The return spring of a tagging gun pushes on the trigger through this part, which must turn so that the spring stays straight.

Take the centre of the trigger's two cross holes as datum. The holes are 3.2 mm in diameter, in walls 10.9 mm apart inside and 14 mm over all. From the rear, a sloping groove leads to each hole; at the holes' edges the groove floors are 11.9 mm apart. The walls can spring outward. Fitting must be by hand push, with no loose fasteners.

A 3.4 mm guide rod passes through the datum, square to the holes, and slides 18 mm each squeeze. The spring round it is 7 mm outside, of 0.8 mm wire, and presses with up to 24 N. The part turns about 16 degrees in the trigger. Indoor use; 200,000 a year.

A block with a stub at each end does the whole job: the stubs turn in the trigger, the spring presses on the flat face, and the rod slides through the middle. I mould it in acetal, since both the rod and the stubs slide in use.

- The block is 10.4 mm wide, about 0.2 mm a side inside the walls. It is 7 mm high, to cover the spring's end, and 3.8 mm thick.
- The stubs are 3 mm in diameter and 12.9 mm over their ends. They spread the walls by 0.5 mm a side at the groove's end, then drop into the holes. Their 0.3 mm chamfers start them in the grooves.
- About 1 mm of each stub lies in its hole, 0.7 mm of it behind the chamfer, so 12 N a side gives 12 / (3 x 0.7) = 5.7 MPa, which acetal bears easily.
- The rod's hole is 3.6 mm, for 0.2 mm of play, and leaves 1.7 mm of wall above and below.

The mould parts through the stubs and draws along the hole.

The model, in CadQuery:

```python
"""Swivel seat."""

import cadquery as cq

WALL = 2
PLAY = 0.2
TRIGGER_HALF = 7
PIN_D = 3
PIN_CHAMFER = 0.3
SEAT_T = 3.8
SEAT_END = 6.45
GUIDE_D = 3.4
SPRING_D = 7

pin = (
    cq.Workplane("XZ")
    .circle(PIN_D / 2)
    .extrude(SEAT_END, both=True)
    .edges("%CIRCLE")
    .chamfer(PIN_CHAMFER)
)

seat = (
    cq.Workplane("XY")
    .box(SEAT_T, 2 * (TRIGGER_HALF - WALL) + 0.4, SPRING_D)
    .edges("|X")
    .fillet(1.5)
    .union(pin)
    .faces(">X")
    .workplane(origin=(0, 0, 0))
    .hole(GUIDE_D + PLAY)
)

result = seat
```
